A starter's rope reel needs a fixed axle. Heights are from the top of a steel anchor disc, towards the engine.

- Anchor: 2.28 mm thick, with a hole 10 mm across flats. Below it lies painted 0.91 mm sheet with an 11.6 mm hole, then 1.2 mm of free depth.
- Reel: rests at 2.1 mm. Its bore tapers from 14.8 mm there to 14.3 mm at 24.6 mm.
- Spring arbor: surrounds the foot with a 24.4 mm bore.
- Friction plate: drags dry on a 10 mm diameter, from 25 mm up.
- Washer and M6 × 8 screw: clamp at 30.6 mm on this part only, leaving the plate free. The washer is 1.2 mm thick.
- Load: 250 N sideways at 18 mm, and at worst 700 N more at 29 mm.
- Outdoors, -20 to 80 °C. 200,000 a year.

The steps all shrink away from one collar, so the post can be cold headed from C10C wire, then drilled, tapped and zinc plated. This steel is also soft enough to rivet.

The side loads add up to 250 × 18 + 700 × 29 = 25 Nm at the anchor. The six-sided spigot, with a section modulus of 104 mm³ over its corners, sees up to 240 MPa, which samples must prove in this soft steel. Its flats stop the post from turning under the screw. Below, it fills the 11.6 mm hole and is riveted to a 15 mm head, 1.1 mm high, within the 1.2 mm allowed.

The 24 mm collar spreads the load and carries the reel. The journal tapers from 14.5 to 14.05 mm, as the reel's bore does, and keeps 0.3 mm of clearance all along. The tip is 10 mm for the plate. The M6 thread is 10 mm deep, and the screw enters it by 6.8 mm.

CAD program (CadQuery, mm):

```python
"""Post. z = 0 lies 4.39 mm below the top of the anchor, and z points towards the engine."""

from math import cos, radians, tan
import cadquery as cq

SHEET = 0.91
DISH_H = 1.2
PILOT_HOLE = 11.6
ANCHOR_SHEET = 2.28
ANCHOR_Z = SHEET + DISH_H
ANCHOR_TOP = ANCHOR_Z + ANCHOR_SHEET
SPIGOT_AF, RIVET_D, RIVET_H = 10, 15, 1.1
COLLAR_D, COLLAR_TOP = 24, 6.5
JOURNAL_D, JOURNAL_TOP, STEP_H = 14, 26.5, 2
TIP_D, POST_TOP, CHAMFER = 10, 35, 0.4
THREAD_D, TAP_DRILL, THREAD_DEPTH, DRILL_DEPTH, DRILL_POINT = 6, 5, 10, 13, 1.5  # M6
DRAFT = 1
LEAST_DRAFT = 0.6
WELL_Z = 29


def lean(height, angle=DRAFT):
    return height * tan(radians(angle))


def post_profile():
    """Half section of the post above the anchor: collar, journal and tip. The journal tapers like the reel's bore."""
    foot = JOURNAL_D / 2 + lean(WELL_Z - COLLAR_TOP, LEAST_DRAFT)
    head = JOURNAL_D / 2 + lean(WELL_Z - JOURNAL_TOP, LEAST_DRAFT)
    return [(COLLAR_D / 2, ANCHOR_TOP), (COLLAR_D / 2, COLLAR_TOP), (foot, COLLAR_TOP), (head, JOURNAL_TOP), (TIP_D / 2, JOURNAL_TOP + STEP_H),
            (TIP_D / 2, POST_TOP - CHAMFER), (TIP_D / 2 - CHAMFER, POST_TOP), (0, POST_TOP)]


post = (
    cq.Workplane("XZ")
    .polyline([(0, ANCHOR_TOP), *post_profile()])
    .close()
    .revolve(360, (0, 0, 0), (0, 1, 0))
)
thread_hole = (
    cq.Workplane("XZ", origin=(0, 0, POST_TOP))
    .polyline([(0, 0), (0, -DRILL_DEPTH - DRILL_POINT), (TAP_DRILL / 2, -DRILL_DEPTH), (TAP_DRILL / 2, -THREAD_DEPTH),
               (THREAD_D / 2, -THREAD_DEPTH), (THREAD_D / 2, 0)])
    .close()
    .revolve(360, (0, 0, 0), (0, 1, 0))
)
post = post.cut(thread_hole)

# The spigot is six-sided in the anchor, fills the round hole in the sheet, and is riveted over below it
spigot = (
    cq.Workplane("XY", origin=(0, 0, ANCHOR_Z))
    .polygon(6, SPIGOT_AF / cos(radians(30)))
    .extrude(ANCHOR_SHEET)
)
dish = cq.Workplane("XY", origin=(0, 0, DISH_H))
post = (
    post.union(spigot)
    .union(dish.circle(PILOT_HOLE / 2).extrude(SHEET))
    .union(dish.circle(RIVET_D / 2).extrude(-RIVET_H))
    .edges("<Z")
    .fillet(RIVET_H / 2)
)

result = post
```
